- Job: hold a laser distance sensor that warns a patrol robot of stairs and quay edges. There is one for each wheel, so 800 a year.
- Sensor: M12 thread, 15 mm head in front, body reaching 30 mm behind, nut 16 mm across flats.
- Position: the centre of its seat is 156 mm above the steel floor plate that carries the bracket, and 281 mm above ground.
- Aim: 25° below level, straight ahead. The beam must always meet the ground at least 527 mm ahead of the sensor, or the robot stops too late.
- Surroundings: vibration from paving, water and grit from below. Nobody should have to adjust the aim in service.

Aim matters more than strength here. At 25° the beam lands 281 / tan 25° = 603 mm ahead. The limit of 527 mm is reached at 28°, so the bracket may err by 3° downward. One press-brake fold holds that, and no adjuster is needed that could work loose.

The piece is a strip of 4.76 mm S235, laser-cut 24 mm wide and folded once by 25°. The long leg stands upright on the floor plate, where it is welded, and the short end becomes the tilted seat. A nut 16 mm across flats measures 18.5 mm over its corners, so the strip supports it fully.

The hole is 12.4 mm, for an M12 thread. The fold lies 30 mm below its centre, well clear of the nut, and the seat ends 12 mm above it.

The model, in CadQuery:

```python
"""Drop bracket. It stands on the floor plate; its top, bent forward, has the sensor's seat on z = 0.

The origin is the centre of the seat, and +z is the way the sensor looks. So the part lies on its back here, with the foot of its leg raised by 25 degrees.
"""

import math
import cadquery as cq

PLATE = 4.76
PLATE_BEND_R = 5
FLOOR_Z = 120
FLOOR_TOP = FLOOR_Z + PLATE
DROP_Z = 281
DROP_DIP = 25
DROP_D = 12
DROP_W = 24
DROP_KNEE = 30
DROP_TIP = 12


def sin(degrees):
    return math.sin(math.radians(degrees))


def cos(degrees):
    return math.cos(math.radians(degrees))


leg = DROP_Z - DROP_KNEE * cos(DROP_DIP) - FLOOR_TOP
path = [(DROP_TIP, 0), (-DROP_KNEE, 0), (-DROP_KNEE - leg * cos(DROP_DIP), leg * sin(DROP_DIP))]
other = [
    (DROP_TIP, -PLATE),
    (-DROP_KNEE - PLATE * math.tan(math.radians(DROP_DIP / 2)), -PLATE),
    (path[2][0] - PLATE * sin(DROP_DIP), path[2][1] - PLATE * cos(DROP_DIP)),
]
bracket = (
    cq.Workplane("YZ")
    .polyline(path + other[::-1])
    .close()
    .extrude(DROP_W / 2, both=True)
    .edges(cq.selectors.NearestToPointSelector((0, *path[1])))
    .fillet(PLATE_BEND_R)
    .edges(cq.selectors.NearestToPointSelector((0, *other[1])))
    .fillet(PLATE_BEND_R + PLATE)
    .cut(cq.Workplane("XY").circle((DROP_D + 0.4) / 2).extrude(6, both=True))
)

result = bracket
```
